Holds the stepper that turns a belt-driven carousel, and lets the belt be tightened. Yearly need: 100. Dry room air.

Datum: the deck's top, below the motor's axis.
- Motor: 56.4 mm square, 0.45 kg, shaft down, 21 mm long. Pilot 38.1 mm, 1.6 mm high; four 5.1 mm holes on a 47.14 mm square.
- Its pulley is 22 mm long, with 32 mm flanges. It starts 7 mm from the motor's face, and the belt's middle on it must run 18 mm above the deck, 15 mm from the pulley's upper end.
- The carousel's axis lies 332 mm away at 134 deg from +x. The belt runs toward it and pulls with 35 N beyond its tension.
- Deck threads: M4 at (-36,-12) and (36.3,-12).
- An eccentric with a 10 mm spigot, 2.6 mm long and 1.8 mm off centre, turns on the second screw.
- The belt's length varies, so a few millimetres of coarse setting are needed.

The motor's face has to stand 40 mm above the deck: 18 mm to the belt, 15 mm to the pulley's upper end and 7 mm to the face. A C folded from 3 mm stainless gives that height with two bends and no welding. Its web stands 35 mm behind the axis, 19 mm clear of the pulley's flange, and its open side faces the carousel, so the belt leaves freely.

The foot spreads into two ears, 88 mm across, that put the screws outside the 58 mm wide body, within reach of a key.

The bracket swings about the left screw. On the right, the eccentric's spigot works in a 10.2 mm slot that lies along x, so it can push the ear only forward or back. Its 1.8 mm of throw becomes about 1 mm either way at the motor's axis. The pivot hole is a slot too, with 3 mm each way, for the coarse setting. The bracket then swings about the eccentric, so the motor's axis moves only 1.5 mm, and its distance from the carousel changes by 0.7 mm either way. That is 1.4 mm in all and misses the few millimetres needed; the eccentric's 0.85 mm either way can't be counted in, since it has to tighten the belt. The slot must get 6.5 mm each way, in ears that run from 25 mm behind the axis to 1 mm ahead of it. That gives 0.7 x 6.5 / 3 = 1.5 mm either way on average, or 3 mm in all, and leaves 4 mm of metal at each end of the slot.

The pilot's hole has 0.3 mm of play; four 4.5 mm holes take M4 screws through the motor's flange.

The part in FreeCAD (millimetres):

```python
"""Motor bracket."""

import FreeCAD as App
import Part
from FreeCAD import Vector

SIDES = (-1, 1)
CLEAR = {2: 2.4, 3: 3.4, 4: 4.5, 5: 5.5, 8: 9}  # ISO 273 clearance holes


def grid(dx, dy, centre=(0, 0)):
    return [(centre[0] + i * dx / 2, centre[1] + j * dy / 2) for i in SIDES for j in SIDES]


BRACKET_T, BRACKET_H, BRACKET_W, BRACKET_LEG = 3, 40, 58, -38
BRACKET_EAR, BRACKET_FOOT = 44, (-22, -2)  # the ears' reach and their span along the foot
PIVOT, TENSIONER, THROW = (-36, -12), (34.5, -12), 1.8  # the bracket swings on the pivot screw as the eccentric is turned
PIVOT_SLOT = 6  # the coarse setting, for the belt's tolerance
ECCENTRIC_D = 10
MOTORS = {"carousel": (56.4, 41, 47.14, 5.1, 5, 38.1, 1.6, 6.35, 21, 0.5), "lift": (42.3, 40, 31, 3, 4.5, 22, 2, 5, 20, 0.5),
          "swivel": (42.3, 34, 31, 3, 4.5, 22, 2, 5, 24, 0.5), "shovel": (20, 38, 16, 2, 2.5, 15, 1.5, 4, 11, 0.5)}


def bore(points, z, d, depth):
    """Cylinders at these points, going down from z."""
    return [Part.makeCylinder(d / 2, depth, Vector(x, y, z - depth)) for x, y in points]


def slot(centre, length, d, depth, turn=0):
    """A slot up from the XY plane, with its length between the centres of its ends."""
    a, r = length / 2, d / 2
    wire = Part.Wire([
        Part.makeLine(Vector(-a, -r, 0), Vector(a, -r, 0)),
        Part.Arc(Vector(a, -r, 0), Vector(a + r, 0, 0), Vector(a, r, 0)).toShape(),
        Part.makeLine(Vector(a, r, 0), Vector(-a, r, 0)),
        Part.Arc(Vector(-a, r, 0), Vector(-a - r, 0, 0), Vector(-a, -r, 0)).toShape(),
    ])
    solid = Part.Face(wire).extrude(Vector(0, 0, depth))
    solid.Placement = App.Placement(Vector(*centre, 0), App.Rotation(Vector(0, 0, 1), turn))
    return solid


def bends(shape, y):
    """The edges across the sheet at this y."""
    return [e for e in shape.Edges if e.BoundBox.XLength > 1 and abs(e.CenterOfMass.y - y) < 0.01]


side, _, square, _, _, pilot = MOTORS["carousel"][:6]

# a sheet bent at a radius of one thickness
inner = BRACKET_LEG + BRACKET_T
section = [(side / 2 + 1, BRACKET_H), (BRACKET_LEG, BRACKET_H), (BRACKET_LEG, 0), (BRACKET_FOOT[1], 0),
           (BRACKET_FOOT[1], BRACKET_T), (inner, BRACKET_T), (inner, BRACKET_H - BRACKET_T), (side / 2 + 1, BRACKET_H - BRACKET_T)]
profile = Part.makePolygon([Vector(-BRACKET_W / 2, y, z) for y, z in [*section, section[0]]])
bracket = Part.Face(profile).extrude(Vector(BRACKET_W, 0, 0))
bracket = bracket.makeFillet(2 * BRACKET_T, bends(bracket, BRACKET_LEG))
bracket = bracket.makeFillet(BRACKET_T, bends(bracket, inner))

ears = Part.makeBox(2 * BRACKET_EAR, BRACKET_FOOT[1] - BRACKET_FOOT[0], BRACKET_T, Vector(-BRACKET_EAR, BRACKET_FOOT[0], 0))
ears = ears.makeFillet(4, [e for e in ears.Edges if e.BoundBox.ZLength > 1])
bracket = bracket.fuse(ears).removeSplitter()

bracket = bracket.cut([
    slot(TENSIONER, 2 * THROW, ECCENTRIC_D + 0.2, BRACKET_T),
    slot(PIVOT, PIVOT_SLOT, CLEAR[4], BRACKET_T, turn=90),
    *bore([(0, 0)], BRACKET_H, pilot + 0.3, BRACKET_T),
    *bore(grid(square, square), BRACKET_H, CLEAR[4], BRACKET_T),
])

result = bracket.removeSplitter()
Part.show(result)
```
